Under the belly of our patrol robot a cross bar swings about an upright axis and links the left and right wheel arms. Please design the post it swings on. Measure downward from the belly's underside, which is 8 mm aluminium plate. The bar is 20 mm thick, with its underside at 111 mm. Its bronze bush has a 16 mm bore and is 22 mm long, including a 2 mm flange on top, 27 mm in diameter. The bar must swing 5.5 degrees each way without rattling and must not drop off. Two links pull on it at mid-thickness, 101 mm down. With 200 kg of payload lying 60 mm ahead of the arms' pivots they load the post sideways with 2 kN in all. It works in spray and grit. Eighty a year.

A sideways pull of 2 kN at 101 mm makes this a short cantilever, so it is turned in one piece from 65 mm C45 bar and zinc plated. The stem is 28 mm thick. Next to its foot, 2,000 x 92 mm bends it with 85 MPa.

The foot is a flange of 62 x 7 mm with four M6 holes on a 46 mm circle. The worst-loaded screws see about 2 kN each, and their heads clear the stem.

At 89 mm the stem steps down to a 15.95 mm journal, and the bush's flange runs on that shoulder. The journal ends at 111.2 mm, so a large washer of 24 x 2 mm under an M8 screw in its end keeps the bar on and leaves 0.2 mm of play. A plain M8 washer is only 16 mm across and could slip through the bush. The M8 thread leaves about 4 mm of wall round it.

The part in OpenSCAD (millimetres):

```openscad
// Differential post, drawn upside down: Z = 0 is the belly's underside, and Z points down on the robot.

$fn = 96;
eps = 0.01;

DIFF_Z = 164;
DIFF_T = 20;
BASE_Z = 265;

POST_DROP = BASE_Z - DIFF_Z + DIFF_T / 2;  // from the belly to the bar's underside
POST_TOP = POST_DROP + 0.2;
FLANGE_T = 7;

// [diameter, z]
DIFFERENTIAL_POST = [
    [0, 0], [62, 0], [62, FLANGE_T], [32, FLANGE_T], [28, 9], [28, POST_DROP - DIFF_T - 2],
    [15.95, POST_DROP - DIFF_T - 2], [15.95, POST_DROP - 0.3], [15, POST_TOP], [0, POST_TOP]
];

// M6 screws through the flange
POST_SCREW_CLEARANCE = 6.6;
POST_SCREW_RADIUS = 23;

// M8 screw into the top
BAR_SCREW_D = 8;
BAR_SCREW_PITCH = 1.25;
BAR_SCREW_LENGTH = 16;
BAR_SCREW_GRIP = 2;

function circle_of(radius, count = 4, start = 45) =
    [for (k = [0 : count - 1]) radius * [cos(start + 360 * k / count), sin(start + 360 * k / count)]];

// Revolves a closed profile of [diameter, z] about Z.
module turned(profile) {
    rotate_extrude()
        polygon([for (c = profile) [c[0] / 2, c[1]]]);
}

// A threaded hole with its drilled tip, going down from Z = 0.
module blind_thread(d, pitch, depth) {
    core = d - pitch;
    drilled = depth + 3 * pitch;
    mirror([0, 0, 1])
        turned([[0, -eps], [d, -eps], [d, depth], [core, depth], [core, drilled],
                [0, drilled + core / 2 / tan(59)]]);
}

difference() {
    turned(DIFFERENTIAL_POST);

    for (p = circle_of(POST_SCREW_RADIUS))
        translate([p[0], p[1], -eps])
            cylinder(d = POST_SCREW_CLEARANCE, h = FLANGE_T + 2 * eps);

    translate([0, 0, POST_TOP])
        blind_thread(BAR_SCREW_D, BAR_SCREW_PITCH, BAR_SCREW_LENGTH - BAR_SCREW_GRIP + 2);
}
```
